- Locks a prosthetic finger against opening. Pressed from the finger's back with 5 N or less, it must lift and stay lifted.
- Datum: its 2.5 mm pin; x palmward, z tipward, mm.
- Rack: 6 wide, teeth 1.18 apart square to their treads, treads undercut 12°, root radius 0.15, upper engaged root at (1.35, 8.1). Each tread bears over at most 0.79. Load 7240 N.
- Carrying link: 6.2 slot round the rack; beside it a shoulder through (5.4, 6.9), leaning 58° palmward; a flat at z -4.8 ends the lift at 22°.
- Sprung ball: 2.5 diameter, 5.1 below the pin, 1.5 to 3.5 N, stroke 0.8.
- Near straight, the next link's flat tail pushes it back in, on a line through (0.2, 8.1) leaning 42°.
- At full bend a screw pushes its palm side at x 3.
- Sweat, rinsing. 600 a year.

One nose would see 7240 / (6 x 0.79) = 1530 MPa, over the 1450 that 420 stainless yields at when hardened to 52 HRC. So there are two, 1.18 mm apart, raked 12° to lie flat under the treads.

The blade is 8.8 mm wide. The 6.2 mm notch leaves a 1.3 mm dog on each side of the rack. The dogs' feet stand on the shoulder, take part of the load and stop the pawl from flipping through; their backs give the tail its flat.

The same blade runs back as a 1.3 mm paddle, ending 20 mm from the pin for an easy press. A 2.4 mm rib under it carries the cam. Its steep face, at 31°, gives at least 1.5 x 5.1 x tan 31° = 4.6 N mm to drop the pawl in. The shallow face, at 5°, keeps it lifted.

It is milled soft and then hardened; the 2.6 mm bore leaves room for distortion. The groove between the noses has a sharp 74° root and a dog across each end, so no milling cutter can finish it. The noses are therefore milled with stock left on, and spark-eroded to shape after hardening.

CAD program (FreeCAD, mm):

```python
"""Pawl, engaged, drawn where it sits in the finger: its pin, the brief's datum, is at x -7.2, z 18.8, and y runs across.

A lean is an angle from +z toward +x. The main link is the one that carries the pawl; its bridge holds the ball plunger and has the flat that ends the lift.
"""

import math
import FreeCAD as App
import Part
from FreeCAD import Vector


def out(point, lean, distance):
    """The point that lies so far from another at that lean."""
    return point[0] + distance * math.sin(math.radians(lean)), point[1] + distance * math.cos(math.radians(lean))


def lean_of(a, b):
    return math.degrees(math.atan2(b[0] - a[0], b[1] - a[1]))


def turned(point, centre, angle):
    return out(centre, lean_of(centre, point) + angle, math.dist(centre, point))


def eye(centre, radius):
    """A node of an outline that wraps round a circle; a plain node (x, z, r) is a corner rounded to r."""
    return *centre, radius, True


PAWL = (-7.2, 18.8)
LEAD_IN = 0.15
LOCK_W, LOCK_GAP = 6, 6.2  # teeth and noses, and the main link's window for them
LIFT, TOOTH_LIFT = 22, 8.7  # the pawl's travel, and the most that a tooth lifts it
SHOULDER, SHOULDER_LEAN = (-1.8, 25.7), 58
BRIDGE_TO = 14
SLOT_R = 6.5
ROOT_R = 0.15
PAWL_W, STEM_W, HUB_R, HUB_FACE, PAWL_CHAMFER = 8.8, 2.4, 2.6, -4.2, 0.3
PAWL_BORE = 2.6  # leaves room for the quench; the plunger takes up the play
NOSE, NOSE_RAKE, NOSE_LEAN, NOSE_L = (-5.85, 26.9), 12, 4, 1.2  # the centre of the upper nose's round, and its two faces
NOSE_STEP, NOSE_REACH = 1.18, 0.4  # a second nose lies one tooth lower, and so far out along its tread
LOW_NOSE = out(out(NOSE, -NOSE_RAKE, -NOSE_STEP), 90 - NOSE_RAKE, NOSE_REACH)
NOSE_ROOT = out(out(LOW_NOSE, NOSE_LEAN + 90, ROOT_R), NOSE_LEAN, -NOSE_L)
NOSE_TIP, LOW_TIP = (out(nose, 45 + (NOSE_LEAN - NOSE_RAKE) / 2, ROOT_R / math.sin(math.radians(90 - NOSE_LEAN - NOSE_RAKE) / 2)) for nose in (NOSE, LOW_NOSE))
NOSE_GAP = out(NOSE_TIP, NOSE_LEAN, -NOSE_STEP / math.cos(math.radians(NOSE_LEAN + NOSE_RAKE)))  # the root of the groove between the two
DOG_BACK, DOG_LEAN, DOG_L = (-7, 26.9), 42, 3.2
KNEE, PADDLE_END, PADDLE_T, PADDLE_CORNER = out(DOG_BACK, DOG_LEAN, -13.9), (-20.3, 4.8), 1.3, 1
WAIST, WAIST_R, WAIST_W = (-13.4, 19), 5, 5.2
CAM_TIP_R, HEEL_ENDS = 0.2, (-12.4, -9.7)  # the heel lies flat on the bridge at full lift
CAM_ENGAGED, CAM_RELEASED = 31, 5  # the pressure angles of its two faces; the first holds over a tooth's whole lift, so the pawl drops in up to a friction of 0.6
PLUNGER_LEAN = 180
BALL_D = 2.5
BALL_AT = 5.1


def at(point, y=0, lean=0):
    """A place in the finger, with its z axis at that lean."""
    return App.Placement(Vector(point[0], y, point[1]), App.Rotation(Vector(0, 1, 0), lean))


def cam_face(normal, along):
    """A point so far along the face of the cam that looks toward that lean, from its peak."""
    return out(out(CAM_TIP, normal, CAM_TIP_R), normal + 90, along)


CAM_ARC = out(PAWL, PLUNGER_LEAN + 90, BALL_AT * math.tan(math.radians(CAM_ENGAGED)))  # the centre of the cam's engaged face
CAM_ARC_R = BALL_AT / math.cos(math.radians(CAM_ENGAGED)) - BALL_D / 2
CAM_TIP = out(CAM_ARC, PLUNGER_LEAN - CAM_ENGAGED + TOOTH_LIFT, CAM_ARC_R - CAM_TIP_R + 0.01)  # it passes the ball at 18 degrees of lift
HEEL = [(*turned((x, BRIDGE_TO), PAWL, LIFT), r) for x, r in zip(HEEL_ENDS, (1.5, 0.6))]


def tangent_arc(start, way, end):
    """An arc that leaves its start along a unit vector."""
    chord = end - start
    length = chord.Length
    ahead = chord * (1 / length)
    middle = start + (way + ahead) * (length / (2 * (1 + way.dot(ahead))))
    return Part.Arc(start, middle, end).toShape()


def outline(nodes):
    """A face bounded by lines and tangent arcs, counter-clockwise through corners and round eyes."""
    wrap = lambda node: node[2] if len(node) > 3 else 0
    spot = lambda point: Vector(point[0], 0, point[1])
    lines, edges = [], []
    for a, b in zip(nodes, nodes[1:] + nodes[:1]):
        side = lean_of(a, b) + math.degrees(math.acos((wrap(a) - wrap(b)) / math.dist(a[:2], b[:2])))
        lines.append([spot(out(a, side, wrap(a))), spot(out(b, side, wrap(b)))])
    ways = [(b - a).normalize() for a, b in lines]
    for k, node in enumerate(nodes):
        setback = (node[2] - wrap(node)) * math.tan(ways[k - 1].getAngle(ways[k]) / 2)
        lines[k - 1][1] = lines[k - 1][1] - ways[k - 1] * setback
        lines[k][0] = lines[k][0] + ways[k] * setback
    for k, node in enumerate(nodes):
        if node[2]:
            edges.append(tangent_arc(lines[k - 1][1], ways[k - 1], lines[k][0]))
        edges.append(Part.LineSegment(*lines[k]).toShape())
    return Part.Face(Part.Wire(edges))


def slab(face, width):
    """An outline made solid, half of its width to each side of the finger's middle."""
    return face.translated(Vector(0, -width / 2, 0)).extrude(Vector(0, width, 0))


def bore(point, diameter, width):
    """A pin hole across a link of that width, with a lead-in at each mouth."""
    radius, end = diameter / 2, width / 2 - LEAD_IN
    hole = Part.makeCylinder(radius, 2 * end, Vector(0, -end, 0), Vector(0, 1, 0))
    mouths = [Part.makeCone(radius, radius + 0.6, 0.6, Vector(0, side * end, 0), Vector(0, side, 0)) for side in (-1, 1)]
    return hole.multiFuse(mouths).removeSplitter().transformed(at(point).toMatrix())


def flank_edges(part):
    """The rims of the two flanks of a link: every edge that does not cross the finger."""
    return [edge for edge in part.Edges if edge.BoundBox.YMin * edge.BoundBox.YMax > 0]


def pawl_blade():
    """The pawl's back, from the paddle to the dogs, whose feet stand on the main link's shoulder."""
    under_knee = out(KNEE, 122, PADDLE_T + 0.05)
    heel, toe = out(SHOULDER, SHOULDER_LEAN, -4.6), out(SHOULDER, SHOULDER_LEAN, -0.6)
    return outline([eye(PADDLE_END, PADDLE_T / 2), (*under_knee, 10), (*out(out(DOG_BACK, DOG_LEAN, -4.6), DOG_LEAN + 90, PADDLE_T), 2), (*heel, 1),
                    (*toe, 0.6), (*out(DOG_BACK, DOG_LEAN, DOG_L), 0.6), (*KNEE, 11.3)])


def pawl_hub():
    """The strut from the pin to the noses; the release screw pushes on its upright palm face."""
    under_back = lambda along: (*out(out(DOG_BACK, DOG_LEAN, along), DOG_LEAN + 90, 0.6), 0)
    return outline([eye(PAWL, HUB_R), (HUB_FACE, 18.4, 1), (HUB_FACE, 24, 0), under_back(-2.4), under_back(-8.8)])


def pawl_stem():
    """The rib under the paddle, with the heel that ends the lift, and the cam: a steep round face that engages the pawl, and a shallow hollow one that keeps it lifted."""
    released = cam_face(PLUNGER_LEAN + LIFT + CAM_RELEASED, 1.9)
    return outline([(-17.4, 12, 0), *HEEL, (*released, 1.3), eye(CAM_TIP, CAM_TIP_R), eye(CAM_ARC, CAM_ARC_R), (*out(PAWL, 90, HUB_R - 0.6), 0), (-10.4, 22.4, 0), (-15.6, 16.4, 0)])


def pawl_notch():
    """The room between the dogs; its two steps are the noses, which share the load."""
    top = -90 - NOSE_RAKE
    return outline([eye(out(NOSE_ROOT, NOSE_LEAN + 90, SLOT_R), SLOT_R), (8, 33, 0), (-10, 33, 0), (*out(out(NOSE, top + 90, ROOT_R), top, 4), 0), (*NOSE_TIP, ROOT_R), (*NOSE_GAP, 0), (*LOW_TIP, ROOT_R)])


PAWL_HOLE = (PAWL, PAWL_BORE, LOCK_W)

pawl = slab(pawl_blade(), PAWL_W)
pawl = pawl.makeChamfer(PAWL_CHAMFER, flank_edges(pawl))
pawl = pawl.fuse(slab(pawl_hub(), LOCK_W)).removeSplitter()
pawl = pawl.fuse(slab(pawl_stem(), STEM_W)).removeSplitter()
pawl = pawl.cut(slab(pawl_notch(), LOCK_GAP))
for side in (-1, 1):
    place = at(WAIST, side * (WAIST_W / 2 + WAIST_R), DOG_LEAN + 90)
    pawl = pawl.cut(Part.makeCylinder(WAIST_R, 8, Vector(0, 0, -4)).transformed(place.toMatrix()))
paddle_lean = lean_of(PADDLE_END, KNEE)
corner = PADDLE_CORNER * math.sqrt(2)
for side in (-1, 1):
    place = at(out(PADDLE_END, paddle_lean, -PADDLE_T / 2), side * PAWL_W / 2, paddle_lean) * App.Placement(Vector(0, 0, 0), App.Rotation(Vector(1, 0, 0), 45))
    pawl = pawl.cut(Part.makeBox(4, corner, corner, Vector(-2, -corner / 2, -corner / 2)).transformed(place.toMatrix()))
pawl = pawl.cut(bore(*PAWL_HOLE))

result = pawl.removeSplitter()
Part.show(result)
```
